Front panel over the fuses of an 11 kV switch cabinet, 120 a year.

- Datum: middle of its bottom edge, on the front face. Sizes are to the right and up.
- It is welded to the top of the cable cover below and comes off with it.
- The panel above begins at 349. The switch way is 340 wide, and neighbouring panels need a gap.
- The cabinet frame lies 18 mm behind the front face.
- Three fuse heads, 87 mm across, stand 1 mm proud of the front, with 28 mm grips beyond, at (-80, 241), (0, 101) and (80, 241). They must stay visible, since a blown fuse pushes its head out, by 8 mm at the upper two and 19 mm at the lower one.
- A trip knob, 19 mm across, stands in front at (-146, 99). It rises about 7 mm when pulled or tripped.
- In removal the cover tips outward at the top, which brings the panel about 16 mm out at the lower head and drops it about 1 mm. It is then lifted away on a 30 degree slant. Heads and knob stay behind.
- Indoors, handled by operators.

Everything that sticks out has to pass through the panel as it tips off, so the openings follow from that movement. The upper two fuse heads get 91 mm holes. The 2 mm all round is more than the 1 mm drop, and tipping alone clears these heads, which stand only 9 mm proud when blown.

The lower hole is 97 mm, since its head stands 20 mm proud once the fuse has blown, while tipping brings the back of the sheet only 14 mm out. The last 6 mm are on the slant and lift the panel 3.5 mm, or 2.5 mm after the drop, so the edge of a 91 mm hole would catch the head by up to 0.5 mm. At 97 mm there is 5 mm all round, of which 2.5 mm is left as the edge passes the head. At least 67 mm of sheet stays between the holes.

The knob needs height rather than width. Its opening is an upright slot, 21 wide and 41 high, so the knob has 11 mm above and below. That covers the 7 mm rise and the drop together, even if the fuse has tripped.

The panel is a shallow pan of 1.9 mm DC01, 332 x 347, with flanges 18 deep that reach back to the frame and stiffen the large face round its holes. The width leaves 4 mm at each side of the way, and the height leaves 2 mm below the next panel. It is laser cut and folded, then powder coated after it has been welded to the cable cover.

CAD program (OpenSCAD, mm):

```openscad
// Fuse cover. Its front faces -y. Heights count from the cabinet's foot, so the brief's datum lies at z = 719.

$fn = 96;

SKIN_T = 1.9;
WAY_PITCH = 340;
COVER_D = 18;
COVER_Z = [10, 719];
COVER_GAP = 4;
FUSE_COVER_Z = [COVER_Z[1], 1066];
FUSE_AT = [[-80, 70], [0, -70], [80, 70]];
FUSE_Z = 890;
STRIKER_HEAD_D = 87;
KNOB_AT = [-146, 818];
KNOB_D = 19.05;
eps = 0.01;

// Upright slot about the origin.
module slot(length, width) {
    hull()
        for (s = [-1, 1])
            translate([0, s * (length - width) / 2])
                circle(d = width);
}

// Area with its bottom on the first axis and its two bottom corners rounded.
module cup(width, depth, r) {
    hull() {
        for (s = [-1, 1])
            translate([s * (width / 2 - r), r])
                circle(r);
        translate([-width / 2, r])
            square([width, depth - r]);
    }
}

// Folded U with its back on the first axis.
module trough(width, depth, t, inner) {
    difference() {
        cup(width, depth, inner + t);
        translate([0, t])
            cup(width - 2 * t, depth - t + eps, inner);
    }
}

// Sheet with its face on y = 0 and four flanges toward +y, relieved at the corners.
module pan(width, height, depth, t, inner) {
    linear_extrude(height - 2 * (inner + t), center = true)
        trough(width, depth, t, inner);
    rotate([0, 90, 0])
        linear_extrude(width - 2 * (inner + t), center = true)
            trough(height, depth, t, inner);
}

// A front panel of one way, between two heights.
module rmu_panel(span) {
    translate([0, 0, (span[0] + span[1]) / 2])
        pan(WAY_PITCH - 2 * COVER_GAP, span[1] - span[0], COVER_D, SKIN_T, SKIN_T);
}

difference() {
    rmu_panel(FUSE_COVER_Z);
    translate([0, SKIN_T + eps, 0])
        rotate([90, 0, 0])
            linear_extrude(SKIN_T + 2 * eps) {
                for (p = FUSE_AT)
                    translate([p[0], FUSE_Z + p[1]])
                        circle(d = STRIKER_HEAD_D + (p[1] < 0 ? 10 : 4));  // the lower head, when blown, is still in its hole as the cover lifts
                translate(KNOB_AT)
                    slot(KNOB_D + 22, KNOB_D + 2);
            }
}
```
